The carriage joins a 50 kg load to guides and screw nut inside a linear axis, with 2 kN thrust at its top face, 50 mm above the base; 600 a year. From base, mid-width and mid-length it sits on four runner blocks (34 wide, tops at 34.5, M4 on 26 x 26) at ±32 across and -32 and +26 along, and holds a nut at height 24.5 (barrel 28 x 38, four M5 at ±17.6, ±7.3 from its axis, flange at +67.5). The load plate needs eight M6 (±32, 30 mm pitch) and two 5 H7 dowels (±32, mid-length); a sagging cover (underside 41.8) leaves two 15.5 mm gaps at ±32, each with an 18 x 1 mm dust strip fixed to both ends and returning over the blocks; a buffer strikes the -67.5 end, and a side nipple at +55.5 greases nut and blocks (inner ports at -8.8 and +2.8, height 29.5). The frame leaves it room between walls at ±50, under lips at 41 and above a floor at 5.5, which rises to 12 between ±17 and ±21.7; a 4 x 3 mm magnet in each side, at -56 and height 37.5, trips switches through the walls.

Reaching through two gaps gives a constant section, a keel with wings and two ribs, so I extrude it in 6063-T6 and machine it from all six sides.

- **Ribs:** 14 mm wide, 0.75 mm clear each side. They carry threaded inserts for the load. Their ends step down to beds for the strips.
- **Block seats:** two pads per block leave a 19 mm lane between them for the returning strip.
- **Keel shoulders:** 30 mm apart. All four blocks press against them, which sets them in line.
- **Nut seat:** 28.4 mm, so the nut can centre itself. The keel widens to a 12 mm thick lug for its screws. Beside the barrel the keel wall thins to 0.8 mm, which I accept because the lug carries the thrust.
- **Buffer bay:** 6.5 mm deep, which saves length.
- **Grease:** a 3 mm gallery feeds the nut, and drilled branches feed the blocks.
- **Deck:** four seats hold plastic glides under the cover.

CAD program (FreeCAD, mm):

```python
"""Carriage."""

import math
import FreeCAD as App
import Part
from FreeCAD import Vector

LENGTH = 850
HEIGHT = 50
HEAD_L = 35
BODY_L = LENGTH - 2 * HEAD_L
AXIS_H = 24.5
STROKE = 625
GAP = 0.5  # running room between carriage and frame
PITCH = {3: 0.5, 4: 0.7, 5: 0.8, 6: 1, 8: 1}  # M8 is the fine thread of the inserts
CLEAR = {3: 3.4, 4: 4.5, 5: 5.5}
LEAD_IN, SMALL_LEAD_IN, THREAD_SINK, REAM_ROOM = 0.5, 0.3, 0.2, 0.6
RAIL_Y, SEAT_H = 32, 10.5
RAIL_W = 15
BLOCK_W = 34
BLOCK_T = 24
BLOCK_HOLES = 26
PORT_REACH = 23.2
PORT_DROP = 5
BLOCK_X = (-32, 26)  # on the carriage
PLATE_H = SEAT_H + BLOCK_T
STRIP_W, STRIP_T = 18, 1
GUIDE_PLAY = 0.3
ROLLER_D = 9
ROLLER_H = PLATE_H + GUIDE_PLAY + STRIP_T + ROLLER_D / 2
STRIP_H = ROLLER_H + ROLLER_D / 2  # underside of the outer run
LANE_IN, LANE_OUT = RAIL_Y - STRIP_W / 2 - GAP, RAIL_Y + STRIP_W / 2 + GAP
CLAMP_L = 16
CLAMP_HEEL = 10
CLAMP_PLAY = 0.25
CLAMP_TAP = 5.5
BED_L, CLAMP_BITE = 13, 0.2  # only the clamp's heel rests on metal; its screw passes through a hole punched in the strip
CLAMP_H = STRIP_H + STRIP_T - CLAMP_BITE
RELIEF_DEPTH = 0.3
GREASE_HOLE_X = BODY_L / 2 - 22
BULB_H = 41
EDGE_R = 0.5
HEAD_LOW_H = RELIEF_DEPTH
HEAD_T = 48.5
HEAD_TOP_H = HEAD_LOW_H + HEAD_T
COVER_T = 7
CARRIAGE_L, CARRIAGE_W = 135, 98
RIB_W = 14
DECK_H = BULB_H - GAP
RETURN_H = ROLLER_H - ROLLER_D / 2 + GUIDE_PLAY  # roof over the strip's return run
KEEL_H, KEEL_CHAMFER, KEEL_HOLE_D, KEEL_R = 7.5, 6.5, 18, 3.2
KEEL_Y = RAIL_Y - BLOCK_W / 2
NUT_LUG_L, STOP_BAY_W, STOP_BAY_R = 12, 43, 6.2
BLOCK_SCREW_H, BLOCK_BORE_D = 37.5, 8
INSERT_D = 8
INSERT_TAP = 9.8
INSERT_X = (-45, -15, 15, 45)
LOAD_PIN_D, LOAD_PIN_DEPTH = 5, 8
MAGNET_D, MAGNET_T, MAGNET_X, MAGNET_PLAY, MAGNET_SUNK = 4, 3, -56, 0.1, 0.2  # trips the switches of the side slots through the wall
MAGNET_H = (PLATE_H + DECK_H) / 2
GLIDE_D, GLIDE_T, GLIDE_PRESS = 8, 4, 0.08
GLIDE_X, GLIDE_Y = (-55, 62), 19  # on the carriage, clear of the grease passages
GLIDE_SEAT_D = GLIDE_D - GLIDE_PRESS
GLIDE_SEAT_H = HEAD_TOP_H - COVER_T - GUIDE_PLAY - GLIDE_T  # the cover lands on the glides before its guides press on the strips' ends
X_AXIS, Y_AXIS = Vector(1, 0, 0), Vector(0, 1, 0)
UPRIGHT = App.Rotation()
YZ = App.Rotation(Vector(1, 1, 1), 120)  # x to y, y to z, z to x
NIPPLE_X = GREASE_HOLE_X - STROKE / 2
NIPPLE_H = 38.3
NIPPLE_TAP = 4.5
NIPPLE_BAY_W, NIPPLE_BAY_DEPTH, NIPPLE_BAY_R = 11, 2.5, 2.2
NIPPLE_AT = App.Placement(Vector(NIPPLE_X, CARRIAGE_W / 2 - NIPPLE_BAY_DEPTH, NIPPLE_H), App.Rotation(X_AXIS, -90))
GALLERY_D, GALLERY_Y, GALLERY_H = 3, 11.5, 37.2  # a void of the extrusion
PASSAGE_D, INLET_L, BRANCH_ANGLE, BRANCH_OVER = 2.5, 34.5, 30, 0.5
PLUG_D = 4
PLUG_TAP = 5.4
SEAL_SEAT_D = 5.6
SEAL_SEAT_DEPTH = 1
PORT_X, PORT_H = (BLOCK_X[0] + PORT_REACH, BLOCK_X[1] - PORT_REACH), PLATE_H - PORT_DROP
NUT_D, NUT_L, NUT_ROOM, NUT_TAP = 28, 48, 1, 8.6
NUT_PLAY = 0.4  # lets the nut centre itself on the screw's bearings
FLANGE_T = 10
FLANGE_PCD = 38
FLANGE_ANGLE = 22.5
FLANGE_HOLES = [(sy * FLANGE_PCD / 2 * math.cos(math.radians(FLANGE_ANGLE)), sz * FLANGE_PCD / 2 * math.sin(math.radians(FLANGE_ANGLE)))
                for sy in (-1, 1) for sz in (-1, 1)]
BUFFER_L = 20
BUFFER_GRIP = 3.5
OVERRUN = (BODY_L - STROKE - CARRIAGE_L) / 2
DRIVE_BUFFER_DEPTH = BUFFER_GRIP
STOP_X = -CARRIAGE_L / 2 + BUFFER_L - DRIVE_BUFFER_DEPTH - OVERRUN  # the carriage's face for the drive end's buffer
SIDES = (-1, 1)
BLOCK_SCREWS = [(x + i * BLOCK_HOLES / 2, s * RAIL_Y + j * BLOCK_HOLES / 2) for s in SIDES for j in SIDES for x in BLOCK_X for i in SIDES]
INSERTS = [(x, s * RAIL_Y) for s in SIDES for x in INSERT_X]
GLIDES = [(x, s * GLIDE_Y) for s in SIDES for x in GLIDE_X]
CLAMPS = [(t * (CARRIAGE_L / 2 - CLAMP_L + CLAMP_HEEL), s * RAIL_Y) for s in SIDES for t in SIDES]
PORTS = [App.Placement(Vector(x, s * KEEL_Y, PORT_H), App.Rotation(X_AXIS, -90 * s)) for s in SIDES for x in PORT_X]
BRANCHES = [port * App.Placement(Vector(0, 0, -SEAL_SEAT_DEPTH), App.Rotation(X_AXIS, -math.copysign(BRANCH_ANGLE, port.Base.y)))
            * App.Placement(Vector(0, 0, SEAL_SEAT_DEPTH), UPRIGHT) for port in PORTS]
BRANCH_L = SEAL_SEAT_DEPTH + (KEEL_Y - SEAL_SEAT_DEPTH) / math.cos(math.radians(BRANCH_ANGLE)) + BRANCH_OVER
RISERS = [App.Placement(Vector(x, GALLERY_Y, KEEL_H), App.Rotation(X_AXIS, 180)) for x in PORT_X]
PLUGS = [*RISERS, App.Placement(Vector(STOP_X, GALLERY_Y, GALLERY_H), App.Rotation(Y_AXIS, -90))]
MAGNETS = [App.Placement(Vector(MAGNET_X, s * CARRIAGE_W / 2, MAGNET_H), App.Rotation(X_AXIS, -90 * s)) for s in SIDES]


def both_sides(half):
    """A symmetric outline from the corners (y, height, radius) of its right half."""
    return half + [(-y, h, r) for y, h, r in reversed(half)]


def outline(corners):
    """A face through corners (a, b, radius)."""
    edges, ends = [], []
    for i, (a, b, radius) in enumerate(corners):
        p = Vector(a, b, 0)
        if not radius:
            ends.append((p, p))
            continue
        before, after = corners[i - 1], corners[(i + 1) % len(corners)]
        u = (Vector(before[0], before[1], 0) - p).normalize()
        v = (Vector(after[0], after[1], 0) - p).normalize()
        half = u.getAngle(v) / 2
        start, finish = p + u * (radius / math.tan(half)), p + v * (radius / math.tan(half))
        middle = p + (u + v).normalize() * (radius / math.sin(half) - radius)
        edges.append(Part.Arc(start, middle, finish).toShape())
        ends.append((start, finish))
    for i in range(len(ends)):
        edges.append(Part.LineSegment(ends[i - 1][1], ends[i][0]).toShape())
    return Part.Face(Part.Wire(Part.sortEdges(edges)[0]))


def rounded_rectangle(x, y, length, width, radius):
    """Corners of a rounded rectangle centred on (x, y)."""
    return [(x + i * length / 2, y + j * width / 2, radius) for i, j in ((-1, -1), (1, -1), (1, 1), (-1, 1))]


def upright(points, h):
    """Placements at points (x, y) of one height."""
    return [App.Placement(Vector(x, y, h), UPRIGHT) for x, y in points]


def core_depth(size, depth):
    """Full depth of the tap drill under a thread of that depth."""
    return depth + 1.5 * PITCH[size] + 0.01


def pilot_drill(d):
    return round(d - 0.2, 1)


def bore(part, places, d, depth, lead_in=0.0):
    """A flat-bottomed hole, down from each placement."""
    tools = [Part.makeCylinder(d / 2, depth, Vector(0, 0, -depth))]
    if lead_in:
        tools.append(Part.makeCone(d / 2, d / 2 + lead_in, lead_in, Vector(0, 0, -lead_in)))
    for tool in tools:
        part = part.cut([tool.transformed(place.toMatrix()) for place in places])
    return part


def tapped(part, places, size, depth):
    """A blind thread with its tap drill."""
    part = bore(part, places, size, depth, THREAD_SINK)
    return bore(part, places, size - PITCH[size], core_depth(size, depth))


def reamed(part, places, d, depth):
    """A blind reamed hole with its pilot drill."""
    part = bore(part, places, d, depth, LEAD_IN)
    return bore(part, places, pilot_drill(d), depth + REAM_ROOM)


def carriage_section(stock=0.0):
    """Corners of the carriage's profile; the die leaves stock on the ribs and under the wings."""
    rib_in, rib_out, side, r = RAIL_Y - RIB_W / 2, RAIL_Y + RIB_W / 2, CARRIAGE_W / 2, EDGE_R
    return both_sides([
        (LANE_IN - KEEL_CHAMFER, KEEL_H, 1), (LANE_IN, KEEL_H + KEEL_CHAMFER, 1), (LANE_IN, RETURN_H, r), (LANE_OUT, RETURN_H, r),
        (LANE_OUT, PLATE_H - stock, 0), (side, PLATE_H - stock, 0), (side, DECK_H, r), (rib_out, DECK_H, r),
        (rib_out, HEIGHT + stock, 0), (rib_in, HEIGHT + stock, 0), (rib_in, DECK_H, r)])


def stop_bay():
    """Corners of the bay in the carriage's drive end, where the buffer strikes and bulges."""
    out = -CARRIAGE_L / 2 - 1
    return [(out, -STOP_BAY_W / 2, 0), (STOP_X, -STOP_BAY_W / 2, STOP_BAY_R), (STOP_X, STOP_BAY_W / 2, STOP_BAY_R), (out, STOP_BAY_W / 2, 0)]


def open_counterbore(x, y):
    """A counterbore that opens to the carriage's side."""
    r, h = BLOCK_BORE_D / 2, BLOCK_SCREW_H
    out = y + math.copysign(1.5 * BLOCK_BORE_D, y)
    left, right = Vector(x - r, y, h), Vector(x + r, y, h)
    arc = Part.Arc(left, Vector(x, y - math.copysign(r, y), h), right).toShape()
    sides = Part.makePolygon([right, Vector(x + r, out, h), Vector(x - r, out, h), left])
    return Part.Face(Part.Wire([arc] + sides.Edges)).extrude(Vector(0, 0, HEIGHT))


end, lug = CARRIAGE_L / 2, CARRIAGE_L / 2 - NUT_LUG_L
section = outline(carriage_section())
section.Placement = App.Placement(Vector(-end, 0, 0), YZ)
carriage = section.extrude(Vector(CARRIAGE_L, 0, 0))
# up to the nut's lug the keel is cut back to two shoulders, which set the blocks in line
for s in SIDES:
    shoulder = outline(rounded_rectangle(lug - end, s * (KEEL_Y + RAIL_W / 2), CARRIAGE_L, RAIL_W, KEEL_R))
    carriage = carriage.cut(shoulder.extrude(Vector(0, 0, PLATE_H)))
carriage = carriage.cut(outline(stop_bay()).extrude(Vector(0, 0, HEIGHT)))
# each end of a rib steps down to a seat for the clamp's heel and a bed for the strip
for length, h in ((CLAMP_L + CLAMP_PLAY, CLAMP_H), (BED_L, STRIP_H)):
    for s in SIDES:
        carriage = carriage.cut(Part.makeBox(2 * length, CARRIAGE_W, HEIGHT, Vector(s * end - length, -CARRIAGE_W / 2, h)))
carriage = tapped(carriage, upright(CLAMPS, STRIP_H), 3, CLAMP_TAP)
# holes for the runner blocks; the outer counterbores open to the side
carriage = bore(carriage, upright(BLOCK_SCREWS, HEIGHT), CLEAR[4], HEIGHT - PLATE_H)
carriage = carriage.cut([Part.makeCylinder(BLOCK_BORE_D / 2, HEIGHT, Vector(x, y, BLOCK_SCREW_H)) for x, y in BLOCK_SCREWS if abs(y) < RAIL_Y])
carriage = carriage.cut([open_counterbore(x, y) for x, y in BLOCK_SCREWS if abs(y) > RAIL_Y])
# the load's threads and dowel holes
carriage = tapped(carriage, upright(INSERTS, HEIGHT), INSERT_D, INSERT_TAP)
carriage = reamed(carriage, upright([(0, s * RAIL_Y) for s in SIDES], HEIGHT), LOAD_PIN_D, LOAD_PIN_DEPTH)
# seats of the cover glides
carriage = bore(carriage, upright(GLIDES, DECK_H), GLIDE_SEAT_D, DECK_H - GLIDE_SEAT_H, SMALL_LEAD_IN)
# seat of the nut
nut_seat = [App.Placement(Vector(end, 0, AXIS_H), YZ)]
carriage = bore(carriage, nut_seat, KEEL_HOLE_D, CARRIAGE_L)
carriage = bore(carriage, nut_seat, NUT_D + NUT_PLAY, NUT_L - FLANGE_T + NUT_ROOM, LEAD_IN)
carriage = tapped(carriage, [App.Placement(Vector(end, y, AXIS_H + z), YZ) for y, z in FLANGE_HOLES], 5, NUT_TAP)
carriage = bore(carriage, MAGNETS, MAGNET_D + MAGNET_PLAY, MAGNET_T + MAGNET_SUNK)
# the nipple feeds the gallery, which opens on the nut's flange
nipple_bay = outline(rounded_rectangle(NIPPLE_X, CARRIAGE_W / 2, NIPPLE_BAY_W, 2 * NIPPLE_BAY_DEPTH, NIPPLE_BAY_R))
carriage = carriage.cut(nipple_bay.extrude(Vector(0, 0, HEIGHT)).translated(Vector(0, 0, PLATE_H)))
carriage = bore(carriage, [NIPPLE_AT], 3, NIPPLE_TAP)
carriage = bore(carriage, [NIPPLE_AT], PASSAGE_D, INLET_L)
carriage = bore(carriage, [App.Placement(Vector(end, GALLERY_Y, GALLERY_H), YZ)], GALLERY_D, CARRIAGE_L)
# each riser joins the gallery to two branches, which meet over the screw and end at the ports of two blocks
carriage = bore(carriage, RISERS, PLUG_D - PITCH[PLUG_D], GALLERY_H - KEEL_H)
carriage = tapped(carriage, PLUGS, PLUG_D, PLUG_TAP)
carriage = bore(carriage, PORTS, SEAL_SEAT_D, SEAL_SEAT_DEPTH)
carriage = bore(carriage, BRANCHES, PASSAGE_D, BRANCH_L)

result = carriage.removeSplitter()
Part.show(result)
```
